The last link of our pruning arm joins the final joint to the tool flange and carries the camera that looks at the vine.

Take the joint's axis and the plane of its running gap as datum, with the camera at 0°. The joint's output disc is 63.8 mm across and lies 29 to 37 mm ahead, with six M3 threads in its edge at 33 mm, every 60° from 0°. The tool flange has a spigot of the same diameter, 11 mm long, and a rim that seats 58.5 mm ahead. Its three M3 edge threads lie at 52 mm, at 60°, 180° and 300°. The joint's outside is 70 mm across. Its fixed nose, 62.6 mm across, reaches 28 mm ahead inside the link.

The camera is 15 × 78 × 20 mm and weighs 60 g, with two M3 threads 45 mm apart in its back. It looks forward from 66 mm off the axis, and its cable goes into the link.

Torque is 9 N m in work and 28 N m if the tool snags. Wet canes brush past. Two a year.

A tube with a camera pocket and a cable duct in one piece suits printing. At two a year I sinter it in PA12 and paint it. The link is only 58 mm long, so nylon's lower stiffness matters little here.

The tube is 70 mm outside, flush with the joint, and 64 mm inside, which fits both discs. It starts 0.4 mm ahead of the gap plane so that it never rubs. Five button-head M3 screws hold the output disc. The sixth place, at 0°, lies under the camera's hood and stays unused. Three sunk ones hold the tool flange.

The hood widens to 90 mm around a pocket with 0.3 mm of play round the camera. A 10 mm back wall takes the camera's screws from behind, and a 16 × 10 mm duct leads the cable inside. Left open, the 0.3 mm gap round the camera would let water off the canes through this duct into the link. So once the camera is screwed in, a bead of neutral-cure silicone is pressed into the gap all round, clear of the lenses. It gives off no acid that would corrode the contacts, and a razor blade cuts it when the camera has to come out.

The three flange screws are the weak spot. At 28 N m each bears 290 N. The countersinks take 1.9 mm of the 3 mm wall, so a shank has only 3 × 1.1 mm of nylon to bear on. That is about 88 MPa, and sintered PA12 stands some 48 MPa. The sunk heads take a share only while the screws stay tight, and nylon creeps. So the screws alone are too weak, and the flange's 11 mm spigot is also glued into the bare, roughened bore with epoxy. Over 2200 mm² the glue then carries 0.4 MPa. That needs a test.

The joint's five screws would be too weak with sunk heads as well: at 28 N m each bears 175 N, which would be 53 MPa on 3 × 1.1 mm. Glue won't do there, because the link must still come off to reach the camera's cable. So those five have button heads on small flats, only 0.25 mm deep. Each shank then bears on 3 × 2.75 mm, at 21 MPa. The price is five rounded heads that stand 1.4 mm proud of the tube.

The part in build123d (millimetres):

```python
"""Interface shell. The last link, with the camera's hood on its back."""

from build123d import *

CLEAR = {2.5: 2.9, 3: 3.4, 4: 4.5, 5: 5.5, 6: 6.6, 8: 9, 10: 11}  # clearance holes
SUNK_HEAD = 2.24  # ISO 10642: head over thread
LEAD_IN = 0.5
TOOL_LENGTH = 61.5  # from the gap plane to the tool flange's face
SEAM = 0.4
SHELL_SCREWS, SINK_DOWN = 6, 0.25
SCREW_FLAT = 7  # across; an M3 button head is 5.7
CAMERA_ROWS = [(30, 17), (40, 19), (48, 29), (56, 41), (62, 45), (74, 45), (78, 42)]  # camera hood: 2 more than the height over the axis, half width
CAMERA_Z, CAMERA_HOOD, CAMERA_X = 44, 30, 66
CAMERA = (15, 78, 20)  # high, wide, deep
CAMERA_SCREW_STEP = 45
TOOL_FLANGE_H = 14
TOOL_FACE = 3
SPIGOT_PLAY = 0.1
MID_WALL = 6
WAIST_WALL = 2.2
CAP_SPIGOT = 2
CAP_T = 4
RACE_W, RACE_STANDOFF = 8, 5.5  # crossed roller bearing: width, and its height over the circular spline
RING_W = 5
HUB_FLOOR = 5
SENSOR_WEB = 4
SHIM_T = 0.2
SENSOR_SLOT = 4
BOARD_SPACER = 5


class Actuator:
    """One size of actuator. Heights run from the gap between its two links (0) toward the output."""

    def __init__(self, name, **sizes):
        self.name = name
        self.shell_r, self.wall, self.stator_d = sizes["shell_r"], sizes["wall"], sizes["stator_d"]
        self.stack_l, self.winding = sizes["stack_l"], sizes["winding"]
        self.wall_recess, self.cap_recess = sizes["wall_recess"], sizes["cap_recess"]
        self.spline_z, self.spline_d, self.spline_w = sizes["spline_z"], sizes["spline_d"], sizes["spline_w"]
        self.cup_l, self.race_id, self.race_od = sizes["cup_l"], sizes["race_id"], sizes["race_od"]
        self.bore_r = self.shell_r - self.wall
        self.spigot_r = self.bore_r - SPIGOT_PLAY
        self.floor = self.spline_z - self.spline_w  # the circular spline stands here
        self.back = self.floor - MID_WALL
        self.stack = self.back + self.wall_recess - 1 - self.winding  # front face of the stator's stack
        self.coil_end = self.stack - self.stack_l - self.winding
        self.cap_in = self.coil_end - 1 + self.cap_recess
        self.tail = self.cap_in - CAP_SPIGOT
        self.cap_out = self.tail - CAP_T
        self.board = self.cap_out - BOARD_SPACER
        self.race = self.spline_z + RACE_STANDOFF
        self.race_top = self.race + RACE_W
        self.nose = self.race_top + RING_W
        self.boss = self.spline_z + self.cup_l
        self.hub_face = self.boss + SHIM_T + HUB_FLOOR
        self.front = self.hub_face + SENSOR_WEB
        self.fixed_screws = self.stack - self.stack_l / 2
        self.driven_screws = (self.nose + 1 + self.front) / 2
        self.cap_pcd = self.stator_d / 2 + self.bore_r
        self.thread_d = self.race_od + 2
        self.waist_r, self.waist_top = self.spline_d / 2 + WAIST_WALL, self.race - 2.5
        self.seal_id, self.seal_od = self.race_id + 4, self.race_od - 6
        self.slot_r = self.seal_id / 2 + 0.5 + SENSOR_SLOT / 2


SMALL = Actuator("Small", shell_r=35, wall=3, barrel=47, corner=10, screw=3, screw_l=8, rated=9, peak=28, speed=70,
                 stator_d=50, stack_l=8, winding=4, rim=1.6, gap_d=35, rotor_id=26, wall_recess=0, cap_recess=0, sleeve_deep=18,
                 spline_z=9.5, spline_d=50, spline_w=6, spline_pcd=44, spline_n=6, spline_screw=10, teeth_d=35.6, cup_l=18.5,
                 boss_d=23, boss_bore=11, boss_pcd=17, boss_n=6, race_id=40, race_od=56, hub_bore=37, sensor_pcd=32, drum_holes=3, cap_holes=9, web_groove=6)
UP = (Align.CENTER, Align.CENTER, Align.MIN)
DOWN = (Align.CENTER, Align.CENTER, Align.MAX)
FLIP = Rot(180, 0, 0)
SIDES = (1, -1)


def circle_of(pcd, count, z, start=0):
    return [Rot(0, 0, start + 360 * k / count) * Pos(pcd / 2, 0, z) for k in range(count)]


def round_about(radius, z, count=SHELL_SCREWS, start=0):
    """Places on a cylinder that look outward."""
    return [spot * Rot(0, 90, 0) for spot in circle_of(2 * radius, count, z, start)]


def half_section(*corners):
    """The section of a turned piece: (radius, height), or (radius, height, chamfer)."""
    points = []
    for k, (r, z, *edge) in enumerate(corners):
        here = Vector(r, z)
        neighbours = (corners[k - 1], corners[(k + 1) % len(corners)])
        points += [here + (Vector(*other[:2]) - here).normalized() * edge[0] for other in neighbours] if edge else [here]
    with BuildSketch(Plane.XZ) as section:
        with BuildLine():
            Polyline(*points, close=True)
        make_face()
    return section.sketch


def outline(*corners):
    """A flat face: (u, v), or (u, v, corner radius)."""
    with BuildSketch() as shape:
        with BuildLine():
            Polyline(*[corner[:2] for corner in corners], close=True)
        make_face()
        for u, v, *radius in corners:
            if radius:
                fillet(shape.vertices().sort_by_distance((u, v, 0))[0], radius[0])
    face = shape.sketch.face()
    return face if face.normal_at().Z > 0 else -face


def shell_screws(a, holds_housing):
    return round_about(a.shell_r - SINK_DOWN, -a.fixed_screws if holds_housing else a.driven_screws)


TOOL_FLANGE_SCREWS = round_about(SMALL.shell_r - SINK_DOWN, TOOL_LENGTH - (TOOL_FLANGE_H + TOOL_FACE) / 2 - 1, 3, 60)
CAMERA_FRONT = CAMERA_Z + CAMERA_HOOD / 2
CAMERA_SCREWS = [Pos(CAMERA_X, s * CAMERA_SCREW_STEP / 2, CAMERA_Z - CAMERA_HOOD / 2) * FLIP for s in SIDES]

a, top = SMALL, TOOL_LENGTH - TOOL_FACE
with BuildPart() as shell:
    with BuildSketch(Plane.XY.offset(CAMERA_Z)):
        add(outline(*[(x, w, 3) for x, w in CAMERA_ROWS], *[(x, -w, 3) for x, w in CAMERA_ROWS[::-1]]).translate((-2, 0, 0)))
    extrude(amount=CAMERA_HOOD / 2, both=True)
    fillet(shell.faces().sort_by(Axis.Z)[0].edges(), 2.5)
    Cylinder(a.shell_r, top, align=UP)
    revolve(half_section((0, -1), (a.shell_r + 1, -1), (a.shell_r + 1, SEAM), (a.bore_r + LEAD_IN, SEAM), (a.bore_r, SEAM + LEAD_IN), (a.bore_r, top, 0.1),
                         (a.shell_r + 0.3, top), (a.shell_r + 0.3, top + 5), (0, top + 5)), Axis.Z, mode=Mode.SUBTRACT)
    with Locations((CAMERA_X, 0, CAMERA_FRONT)):  # silicone fills the gap of 0.3 once the camera is in
        Box(CAMERA[0] + 0.6, CAMERA[1] + 0.6, CAMERA[2], align=DOWN, mode=Mode.SUBTRACT)
    with Locations((CAMERA_X / 2 + 10, 0, CAMERA_Z - 2)):  # the camera's cable
        Box(CAMERA_X - 24, 16, 10, mode=Mode.SUBTRACT)
    with Locations(*shell_screws(a, False)[1:]):  # flats for button heads; countersinks would leave the shanks too little wall
        CounterBoreHole(CLEAR[3] / 2, SCREW_FLAT / 2, 0.001, 12)
    with Locations(*TOOL_FLANGE_SCREWS, *CAMERA_SCREWS):
        CounterSinkHole(CLEAR[3] / 2, 3 * SUNK_HEAD / 2, 12, 90)

result = shell.part
```
